Two locker doors hang one above the other, and a level bar divides them. Both turn on spring pins that enter this bar.

- It is welded between two upright steel bars with 344 mm between their faces.
- The uprights are 22 mm deep; front and back must be flush with them.
- The hinge axis is 14 mm from the left upright, as seen from outside, and 8.5 mm behind the front.
- The pins are 6 mm thick. With the doors at rest, the lower door's pin enters 4 mm from below, and the upper door's 5 mm from above, on the same axis. Each door can be lifted 1 mm. The pins must not touch.
- An open door that is pushed against its stop puts up to 600 N sideways on one pin.
- Every millimetre of height is lost to the parcels.
- Rain runs over it.
- Ten a robot: 2,000 a year.

The two pins fix the height. They take up 4 + 5 = 9 mm on one axis, so a 10 mm bar would keep their tips 1 mm apart with the doors at rest. That is not enough: when the lower door is lifted 1 mm, its pin enters 5 mm, and 5 + 5 = 10 mm leaves no gap between the tips. The bar is therefore 12 mm thick, the next size of flat bar, which keeps them 2 mm apart even then. This costs the parcels 2 mm more a bar. A column of three doors has two bars, so the doors' designer is asked to make the lowest door, its seal and its opening 4 mm shorter, and to set the door above it 2 mm lower.

Flat bar in S235, 22 x 12 mm, has the required depth as it comes. It needs one saw cut to 344 mm and one drilled hole, which suits 2,000 a year with a simple drilling jig, and it welds straight to the uprights.

The hole is 6.2 mm and goes right through, so one drilling serves both doors and their axes agree. It stands 14 mm from the end and 8.5 mm behind the front, with 5.4 mm of steel before it. At 600 N, the pin with 4 mm of hold bears on the hole with 600 / (6 x 4) = 25 MPa. An open hole also lets water out. The bar is painted with the rest of the face.

The part in CadQuery (millimetres):

```python
"""Transom."""

import cadquery as cq

PITCH = 350
BAR_T = 6
TRANSOM_T = 12  # the tips of the hinge pins stay 2 apart in it, even with the lower door lifted
BAR_W = 22
DOOR_GAP = 3
DOOR_W = PITCH - BAR_T - 2 * DOOR_GAP
HINGE_X = 11 - DOOR_W / 2
HINGE_IN = 8.5
HINGE_HOLE = 6.2


def door_bar(length, columns, t=BAR_T):
    """Flat bar that lies flat between the doors, with holes for their hinge pins. Its front is at -y, and its left end, seen from outside, at -x."""
    return (
        cq.Workplane("XY")
        .rect(length, BAR_W)
        .pushPoints([(x + HINGE_X, HINGE_IN - BAR_W / 2) for x in columns])
        .circle(HINGE_HOLE / 2)
        .extrude(t)
    )


result = door_bar(PITCH - BAR_T, [0], TRANSOM_T)
```
